Please design the lid for a drone's motor pod. It must also cool the speed controller inside, which passes up to 14.5 A.

Datum: the pod's open lower rim and the motor's axis. The pod is 41 mm outside and 37 mm inside. Four 5.4 mm bosses, piloted for 2.2 mm screws, stand on an 18.7 mm radius at 45° to the arm. The lead's channel is open below to 26 mm inboard and needs covering too.

The controller is a 36.6 mm disc cut out round the bosses. Its underside must sit 0.7 mm above the rim, and you carry it; its edge is bare for about 2 mm. Its transistors hang 0.9 mm down in a row 27 mm long, centred 2 mm outboard, and take a 27 x 4.5 mm thermal pad, 0.7 mm thick when squeezed. Wire ends hang 1.5 mm. A signal light with a 4 mm stem goes through 15 mm inboard. 18,000 a year, used outdoors.

Heat decides the material: a plastic lid would insulate the transistors. Aluminium A380, die-cast, conducts well and gives the inner shape in one shot at 18,000 a year. It is then tumbled and painted.

The lid is 3.5 mm deep with a 1.3 mm floor. A pedestal rises to 0.9 mm below the rim, just what transistors and squeezed pad leave. Elsewhere the floor lies 2.9 mm under the board, so the 1.5 mm wire ends clear it by 1.4 mm.

A spigot enters the pod by 0.7 mm, centres the lid and carries the board on a ledge 1.2 mm wide, inside the bare edge, so no copper touches metal.

In plan a rounded tail reaches 27 mm inboard over the lead's channel. The screw heads sit in notches on 1.7 mm lugs, within the lid's depth. The light's hole is 4.2 mm, and the walls taper 2 to 3° for the die.

The model, in CadQuery:

```python
"""Pod cover. Shuts the pod from below and is the speed controller's heat sink. Its floor lies 2.9 under the board, whose wire ends are cut to 1.5."""

import math
import cadquery as cq

POD_D = 41
LUG_R = 18.7
LUG_D = 5.4
ESC_D = 36.6
ESC_LIFT = 0.7
BRIDGE_X = 2
FET_H = 0.9
COVER_H, COVER_FLOOR, COVER_LEDGE, COVER_LUG_T, COVER_TAIL = 3.5, 1.3, 1.2, 1.7, (-17, 0, 10)
LENS_X = -15
LENS_STEM = 4
GAP_PAD = (4.5, 27, 0.7)  # as squeezed between the transistors and the cover's pedestal


def polar(radius, angle):
    return radius * math.cos(math.radians(angle)), radius * math.sin(math.radians(angle))


LUGS = [polar(LUG_R, 45 + 90 * k) for k in range(4)]


def pod_room(inset, z, height):
    """The pod's inside, between its four bosses, from z on and narrowing by 2 degrees."""
    plane = cq.Plane(origin=(0, 0, z), xDir=(-1, 0, 0), normal=(0, 0, 1))  # seam on the lens's side
    bosses = cq.Workplane(plane).pushPoints(LUGS).circle(LUG_D / 2 + 0.3 + inset).extrude(height, taper=-2)
    return cq.Workplane(plane).circle(ESC_D / 2 - inset).extrude(height, taper=2).cut(bosses, clean=False)


floor = COVER_FLOOR - COVER_H
tail_x, _, tail_r = COVER_TAIL
tangent = math.degrees(math.acos((POD_D / 2 - tail_r) / tail_x))  # where the straight sides leave the arcs
tail_dx, tail_dy = polar(tail_r, tangent)

cover = (
    cq.Workplane("XY")
    .moveTo(*polar(POD_D / 2, -tangent))
    .threePointArc((POD_D / 2, 0), polar(POD_D / 2, tangent))
    .lineTo(tail_x + tail_dx, tail_dy)
    .threePointArc((tail_x - tail_r, 0), (tail_x + tail_dx, -tail_dy))
    .close()
    .extrude(-COVER_H, taper=3)
    .faces("<Z")
    .edges()
    .fillet(1)
)
cover = cover.union(cq.Workplane("XY").pushPoints(LUGS).circle(LUG_D / 2).extrude(-COVER_LUG_T, taper=3))
cover = cover.union(pod_room(0, 0, ESC_LIFT))  # the spigot that centres it and carries the board
cover = cover.cut(pod_room(COVER_LEDGE, ESC_LIFT, floor - ESC_LIFT), clean=False)
cover = cover.cut(
    cq.Workplane("XY", origin=(LENS_X, 0, -COVER_H)).circle(LENS_STEM / 2 + 0.1).extrude(2 * COVER_H)
)

# pedestal under the transistors
pedestal = (
    cq.Workplane("XY", origin=(BRIDGE_X, 0, floor))
    .placeSketch(cq.Sketch().rect(GAP_PAD[0] + 0.2, GAP_PAD[1] + 0.2).vertices().fillet(1))
    .extrude(ESC_LIFT - FET_H - GAP_PAD[2] - floor, taper=3)
)
cover = cover.union(pedestal)

# the screws' heads lie in notches of the rim
notch_h = COVER_H - COVER_LUG_T
notches = (
    cq.Workplane("XY", origin=(0, 0, -COVER_H))
    .pushPoints(LUGS)
    .circle(2.5)
    .extrude(notch_h, taper=math.degrees(math.atan((2.5 - 2.35) / notch_h)))
)
screws = cq.Workplane("XY", origin=(0, 0, -COVER_LUG_T)).pushPoints(LUGS).circle(1.2).extrude(COVER_LUG_T)
cover = cover.cut(notches).cut(screws)

result = cover
```
